This cover hides the axle end and bare steel on the left leg of a wagon's caster, and carries a reflector. From the axle on the leg's flat outer face, x forward and z up, the leg leans 24.6° forward up to a crown whose front edge is at x 86 and whose top is at z 110. It has an M3 thread at x 33.3, z 72.8 and a plain 4.2 mm hole at x 7.9, z 17.3. The axle's thread stands up to 8.9 mm off the face, and a pedal pin about 2 mm at x 75, z 93. The reflector, 20 x 45 x 1.8 mm with a small moulding stub in the middle of its back, sits over the axle along the leg. When the wagon folds, an arm passes about 20 mm off the leg. Expect sun, splashes and kicks; 40,000 a year.

Sun rules out plain ABS, so the cover is moulded in ASA, which keeps its colour and toughness outdoors.

It is a shell 12.5 mm deep with 2 mm walls. That leaves 10.5 mm inside, 1.6 mm more than the axle's thread needs. The outline follows the leg and widens at the top over the crown and the pedal pin. A 5.5 mm radius round the outer edge gives feet and bags nothing to catch on.

A 4 mm peg near the axle enters the leg's plain hole, and one sunk M3 screw holds the top. Together they fix the cover's position and stop it turning.

The reflector sits in a recess 0.8 mm deep, which locates it for bonding and leaves 1.2 mm of wall behind. A 4 mm hole there takes its stub. At its lower end the recess runs into the rounded edge and is only 0.3 mm deep; its long sides keep their full depth and still locate the reflector. With the reflector the whole stands 13.5 mm off the leg, well inside the 20 mm. Walls have 1.5° of draft.

CAD program (build123d, mm):

```python
"""Left caster cover, about the axle on the leg's outer face: x backward, y up, z out from the leg. It is drawn as the right cover and mirrored last."""

import functools
import math
from build123d import *

DRAFT = 0.6  # least draft of mouldings, degrees
FORK_TOP = 205
WHEEL_R = 95
TRAIL = 48
FORK_DROP = FORK_TOP - WHEEL_R
LEG_HALF = {"rear": 30, "front": 26}
LEG_LEAN = {"rear": 0, "front": math.atan2(TRAIL, FORK_DROP - 5)}
CROWN_NOSE = 39  # the caster's crown, ahead of the swivel
COVER_DEEP = {"Right caster cover": 12.5, "Left caster cover": 12.5, "Rear cover": 16.5, "Cable cover": 35}
COVER_WALL, COVER_SEAT = 2, 3
COVER_PEG = 19
COVER_SCREW = 80
CABLE_NOTCH, NOTCH_DEEP = 70, 20
PILL = (20, 45, 1.8)


def rect(x0, x1, y0, y1, r=0):
    """Corners of a rectangle. A corner is (x, y) or (x, y, radius); outlines run anticlockwise."""
    return [(x0, y0, r), (x1, y0, r), (x1, y1, r), (x0, y1, r)]


def centred(w, h, r=0):
    return rect(-w / 2, w / 2, -h / 2, h / 2, r)


def stadium(w, h):
    return centred(w, h, min(w, h) / 2)


def moved(corners, x=0, y=0, turn=0):
    c, s = math.cos(math.radians(turn)), math.sin(math.radians(turn))
    return [(x + p[0] * c - p[1] * s, y + p[0] * s + p[1] * c, *p[2:]) for p in corners]


def bends_of(corners):
    """Each corner's point, radius and the unit vectors to its two neighbours."""
    points = [Vector(*c[:2]) for c in corners]
    for k, c in enumerate(corners):
        yield points[k], c[2] if len(c) > 2 else 0, (points[k - 1] - points[k]).normalized(), (points[(k + 1) % len(points)] - points[k]).normalized()


def inset(corners, by):
    out = []
    for p, r, back, on in bends_of(corners):
        way = 1 if on.cross(back).Z > 0 else -1
        q = p + (back + on) * (way * by / abs(on.cross(back).Z))
        out.append((q.X, q.Y, max(r - way * by, 0.2) if r else 0))
    return out


def outline(corners, z=0):
    """The sketch of an outline at height z."""
    edges, ends = [], []
    for p, r, back, on in bends_of(corners):
        half = math.radians(back.get_angle(on)) / 2
        ends.append((p + back * (r / math.tan(half)), p + (back + on).normalized() * (r / math.sin(half) - r), p + on * (r / math.tan(half))))
    for (a, m, b), (c, _, _) in zip(ends, ends[1:] + ends[:1]):
        if (a - b).length > 1e-4:
            edges.append(Edge.make_three_point_arc(a, m, b))
        if (b - c).length > 1e-4:
            edges.append(Edge.make_line(b, c))
    return Pos(0, 0, z) * Face(Wire(edges))


def slab(corners, z0, z1, mode=Mode.ADD, on=Plane.XY):
    extrude(on * outline(corners, z0), amount=z1 - z0, dir=on.z_dir, mode=mode)


def taper(corners, z0, z1, draft=DRAFT, mode=Mode.ADD):
    """A drafted extrusion that has its size at z0 and narrows toward z1."""
    loft([outline(corners, z0), outline(inset(corners, abs(z1 - z0) * math.tan(math.radians(draft))), z1)], ruled=True, mode=mode)


def pocket(corners, floor, mouth, draft=DRAFT):
    taper(corners, floor, mouth, -draft, Mode.SUBTRACT)


def boss(at, d, z0, z1, draft=DRAFT, mode=Mode.ADD):
    """A round boss, or with a negative draft a cored hole, d across at z0."""
    end = d / 2 - abs(z1 - z0) * math.tan(math.radians(draft))
    add(Solid.make_cone(d / 2, end, abs(z1 - z0), Plane((*at, z0), z_dir=(0, 0, z1 - z0))), mode=mode)


def cored(at, d, floor, mouth, draft=DRAFT):
    boss(at, d, floor, mouth, -draft, Mode.SUBTRACT)


def rod(d, start, end):
    way = Vector(end) - Vector(start)
    return Solid.make_cylinder(d / 2, way.length, Plane(start, z_dir=way))


def holes(d, places, z0, z1):
    add([rod(d, (*p, z0), (*p, z1)) for p in places], mode=Mode.SUBTRACT)


def turned(profile, mode=Mode.ADD, at=(0, 0)):
    """Revolves an outline of (radius, z) about an upright axis."""
    revolve(Pos(*at) * (Plane.XZ * outline(profile)), Axis((*at, 0), (0, 0, 1)), mode=mode)


@functools.cache
def cushion(corners, z0, z1, edge, draft=2):
    """A drafted body whose far edge is rounded: the outside of a shell, or its room."""
    with BuildPart() as body:
        taper(list(corners), z0, z1, draft)
        fillet(body.faces().sort_by(Axis.Z)[-1 if z1 > z0 else 0].edges(), edge)
    return body.part


def shell(corners, z0, z1, edge, wall, draft=2):
    add(cushion(tuple(corners), z0, z1, edge, draft))
    add(cushion(tuple(inset(corners, wall)), z0, z1 - math.copysign(wall, z1 - z0), edge - wall, draft), mode=Mode.SUBTRACT)


def leg_outline(end):
    """A fork's cover seen from the right, about the axle."""
    half, top = LEG_HALF[end], FORK_DROP - 4
    foot = moved([(-half, -half, half), (half, -half, half)], turn=-math.degrees(LEG_LEAN[end]))
    if end == "rear":
        return [*foot, (half, top, 7), (-half, top, 7)]
    edge = lambda corner, y: corner[0] + (y - corner[1]) * math.tan(LEG_LEAN[end])
    return [*foot, (edge(foot[1], top - 29), top - 29, 8), (TRAIL + CROWN_NOSE, top - 23, 7), (TRAIL + CROWN_NOSE, top, 7), (edge(foot[0], top), top, 7)]


def up_leg(end, by):
    return by * math.sin(LEG_LEAN[end]), by * math.cos(LEG_LEAN[end])


CABLE_NOTCHES = [moved(centred(12, 24), s * LEG_HALF["rear"], CABLE_NOTCH) for s in (-1, 1)]
REFLECTOR_SUNK = 0.8
GATE_RELIEF = 4  # a hole in the reflector's seat takes the stub of the gate on its back
end = "front"
name = "Left caster cover"
hand = -1

screw, deep = up_leg(end, COVER_SCREW), COVER_DEEP[name]
with BuildPart() as cover:
    shell(leg_outline(end), 0, deep, 5.5, COVER_WALL, 1.5)
    boss(screw, 10.4, deep - 1, 0)
    boss(up_leg(end, COVER_PEG), 4.4, deep - 1, 0)
    turned([(0, -2.8), (1.6, -2.8), (2, -2.2), (2, 0), (0, 0)], at=up_leg(end, COVER_PEG))
    cored(screw, 6.4, COVER_SEAT, deep)
    holes(3.4, [screw], 0, COVER_SEAT)
    slab(moved(stadium(PILL[0] + 0.3, PILL[1] + 0.3), turn=-math.degrees(LEG_LEAN[end])), deep - REFLECTOR_SUNK, deep, Mode.SUBTRACT)
    holes(GATE_RELIEF, [(0, 0)], deep - COVER_WALL, deep)
    if name == "Cable cover":
        for notch in CABLE_NOTCHES:
            pocket(notch, NOTCH_DEEP, 0, 3)  # not on this cover
    if hand < 0:
        mirror(about=Plane.YZ, mode=Mode.REPLACE)

result = cover.part
```
